Each slot of a servo motor's stator needs insulation between the coil and the iron. The motor runs from an inverter on 400 V mains, and the insulation is rated for 155 °C.

Take the slot's centre line as x, from the shaft axis. The mouth is 4.6 mm wide. From (33, ±2.3) the undersides of the tooth tips slope to (34.6, ±4.6). The flanks then run straight to (58.6, ±11.05), where a flat floor joins them. The iron is 129.5 mm long.

At each end a moulded bridge continues the tooth's flank for 6 mm, its top edge rounded to 1.6 mm. Copper and iron must be at least 4 mm apart along any surface there.

A needle 4 mm wide passes through the mouth to wind the coils, after the insulation is in. Copper needs all the room it can get. Quantity: 60,000 a year.

Space in the slot belongs to the copper, so I line it with 0.25 mm polyester film, faced with aramid paper for the 155 °C. A moulded liner could hardly be that thin over this length.

It starts as a plain rectangle, cut on a steel-rule die and folded hot. Four folds, rounded to 0.8 mm, follow the flanks and floor with 0.05 mm of play, so it pushes in from the end.

The edges turn in under the tooth tips as lips about 2.5 mm wide. They cover the iron right up to the mouth but leave it open for the needle.

The liner is 137.5 mm long and stands 4 mm out at each end. Round the film's edge that makes 4 + 0.25 = 4.25 mm of surface, which gives the distance asked for as long as neither end stands out less than 3.75 mm. The liner still ends on the straight part of the bridge, which is 6 − 1.6 = 4.4 mm high.

The model, in CadQuery:

```python
"""Slot liner. Folded polyester film between coil and iron; it laps the end caps' bridges. Origin: on the motor's axis, at its rear end."""

from math import cos, radians, sin
import cadquery as cq

SHEET, SHEETS = 0.35, 370
STACK = SHEET * SHEETS
SLOTS, STATOR_BORE = 12, 64
TOOTH_W, TOOTH_ROOT, TOOTH_NECK, TIP_T = 9, 59.5, 34.6, 1
SLOT_MOUTH = 4.6  # for a winding needle 4 wide with a 2.2 bore; the coils leave it a lane of 4.3
LINER_T, LINER_PLAY, LINER_PROUD, LINER_R = 0.25, 0.05, 4, 0.8


def turned(x, y, angle):
    a = radians(angle)
    return x * cos(a) - y * sin(a), x * sin(a) + y * cos(a)


def mirrored(side):
    return [*side, *[(x, -y) for x, y in side[::-1]]]


def slot_side(play=0):
    """Both ends of a tooth's flank, in the slot that lies along +x."""
    return [turned(r, TOOTH_W / 2 + play, -180 / SLOTS) for r in (TOOTH_NECK + 2 * play, TOOTH_ROOT - 1.3 * play)]


def liner_corners():
    """The edges and folds of a liner's outer face; its lips lie under the tooth tips, right up to the mouth."""
    lip = (STATOR_BORE / 2 + TIP_T + LINER_T, -SLOT_MOUTH / 2 - LINER_T + LINER_PLAY)
    return [cq.Vector(*corner) for corner in mirrored([lip, *slot_side(LINER_PLAY)])]


def inner_corners(corners):
    """The edges and folds of the inner face, one film thickness to the left of the outer one."""
    normals = [cq.Vector(0, 0, 1).cross(b - a).normalized() for a, b in zip(corners, corners[1:])]
    return [
        corner + (n + m) * (LINER_T / (1 + n.dot(m)))
        for corner, n, m in zip(corners, [normals[0], *normals], [*normals, normals[-1]])
    ]


length = STACK + 2 * LINER_PROUD
outer = liner_corners()
inner = inner_corners(outer)

result = cq.Workplane("XY").polyline([(c.x, c.y) for c in outer + inner[::-1]]).close().extrude(length)

# the inside of each fold first: the outer rounding reaches deeper than the sharp inner corner
for corners, radius in ((inner, LINER_R - LINER_T), (outer, LINER_R)):
    for c in corners[1:-1]:
        result = result.edges(cq.selectors.NearestToPointSelector((c.x, c.y, length / 2))).fillet(radius)
```
